Half of a training quadcopter's rotors turn anticlockwise, seen from above. They need this propeller.
- Lift: 6.7 N near 7,000 rpm, from a motor that gives 0.14 N m continuously.
- Disc: at most 260 mm across.
- It sits on a flat motor seat, 12 mm across. All below that plane belongs to the motor.
- A brass bush, 9 across and 12 long with a groove 1.5 wide round its middle, is held in the centre, its end flush with the seat. An M6 stud, 11 long, screws into it.
- The propeller is spun on and off by hand.
- Beginners will break some, so it must be cheap: 4,000 a year, plus spares.

A large slow disc lifts with the least power, so the blades reach 127 mm radius, nearly all the room. Their angle falls from about 21° at 34 mm to 10.5° at 100 mm, with a pitch near 115 mm over the outer half. Thrust is to be measured.

It is injection moulded in PA6-GF30 round the bush, which needs no later fitting. At 7,000 rpm a blade of about 5.6 g, with its centre of mass near 53 mm, pulls 160 N. That is roughly 5 MPa at the hub, plus some 15 from the lift's bending, little for this material.

The chord is widest, 34 mm (31 seen from above), at 34 mm radius and narrows to 8 at the tip; thickness falls from 4 at the hub to 1.15. The trailing edge's lowest point, near 30 mm radius, stays about 0.3 mm above the seat plane. Edges keep 0.8 mm of thickness so that they fill.

The hub leaves 3 mm of plastic round the bush and closes in a dome, 22 high, as a hand-hold. It is cored to avoid a thick lump.

The model, in CadQuery:

```python
"""Propeller CCW."""

import math
import cadquery as cq

DRAFT = 1
SLOPE = math.tan(math.radians(DRAFT))
LEAD_IN = 0.3
BLADE = [  # radius, y of the leading and the trailing edge, z of the leading edge, pitch angle, thickness
    (4, 4.5, -4.5, 10.4, 17, 4.2),
    (11, 6.3, -7.8, 11, 21, 3.7),
    (18, 9.3, -13.3, 12, 22.5, 3.2),
    (26, 11.5, -17.8, 12.8, 22, 2.9),
    (34, 12.2, -19.2, 12.9, 21, 2.7),
    (43, 11.7, -17.6, 12.6, 19.5, 2.5),
    (54, 10.7, -14.7, 12.3, 17.8, 2.3),
    (68, 9.6, -11.8, 12, 15.2, 2.1),
    (84, 8.3, -9.4, 11.8, 12.5, 1.8),
    (100, 7.1, -7.3, 11.7, 10.5, 1.6),
    (114, 6.1, -5.7, 11.7, 9.2, 1.4),
    (123, 5.3, -4.8, 11.7, 8.5, 1.25),
    (127, 3.8, -4, 11.6, 8.2, 1.15),
]
BLADE_CAMBER, BLADE_LAND = 0.04, 0.8
HUB_D, HUB_WAIST = 15, 9
HUB_DOME = [(7, 13.5), (6.1, 17.8), (3.8, 21), (0, 22.3)]
HUB_CORE = [(2.4, 0), (2.2, 5), (1.2, 7)]  # radius and height over the insert: cored by the tip of the pin that holds the insert
HUB_INSERT_D, HUB_INSERT_L = 9, 12
HUB_GROOVE_D = 8.2
HUB_GROOVE_W = 1.5
STUD_D = 6


def camber_point(row, s, lift=0):
    """A point of a blade section, s of the chord behind the leading edge; lift is 1 on the upper face and -1 on the lower."""
    radius, lead, trail, z, pitch, thick = row
    chord = lead - trail
    height = z - s * chord * math.tan(math.radians(pitch)) + 4 * BLADE_CAMBER * chord * s * (1 - s)
    if lift:
        height += lift * (BLADE_LAND + (thick - BLADE_LAND) * math.sin(math.pi * s**0.7)) / 2
    return cq.Vector(radius, lead - s * chord, height)


def blade():
    sections, steps = [], (0, 0.1, 0.25, 0.45, 0.7, 1)
    for row in BLADE:
        upper, lower = [camber_point(row, s, 1) for s in steps], [camber_point(row, s, -1) for s in steps]
        upper_face, lower_face = (cq.Edge.makeSpline(points, parameters=list(steps)) for points in (upper, lower))
        sections.append(cq.Wire.assembleEdges([upper_face, cq.Edge.makeLine(upper[-1], lower[-1]), lower_face, cq.Edge.makeLine(lower[0], upper[0])]))
    return cq.Workplane(obj=cq.Solid.makeLoft(sections))


def hub_core():
    """The insert's bore, and the hollow above it."""
    above = [(radius, HUB_INSERT_L + height) for radius, height in HUB_CORE]
    return (
        cq.Workplane("XZ")
        .polyline([(0, 0), (STUD_D / 2, 0), (STUD_D / 2, HUB_INSERT_L), *above, (0, above[-1][1])])
        .close()
        .revolve(360, (0, 0), (0, 1))
    )


def propeller_blank():
    hub = (
        cq.Workplane("YZ")
        .lineTo(HUB_D / 2 - SLOPE * HUB_WAIST, 0)
        .lineTo(HUB_D / 2, HUB_WAIST)
        .spline(HUB_DOME, tangents=[(-0.05, 1), (-1, 0)], includeCurrent=True)
        .close()
        .revolve(360, (0, 0), (0, 1))
    )
    one = blade()
    return hub.union(one).union(one.rotate((0, 0, 0), (0, 0, 1), 180))


def hub_insert():
    """A brass bush, tapped M6, that the hub is moulded round: its knurl takes the torque and its groove the thrust."""
    r, groove = HUB_INSERT_D / 2, (HUB_INSERT_L - HUB_GROOVE_W) / 2
    return (
        cq.Workplane("XZ")
        .polyline([
            (STUD_D / 2, 0), (r, 0), (r, groove), (HUB_GROOVE_D / 2, groove), (HUB_GROOVE_D / 2, groove + HUB_GROOVE_W), (r, groove + HUB_GROOVE_W),
            (r, HUB_INSERT_L - LEAD_IN), (r - LEAD_IN, HUB_INSERT_L), (STUD_D / 2, HUB_INSERT_L),
        ])
        .close()
        .revolve(360, (0, 0), (0, 1))
    )


result = propeller_blank().cut(hub_insert().union(hub_core()))
```
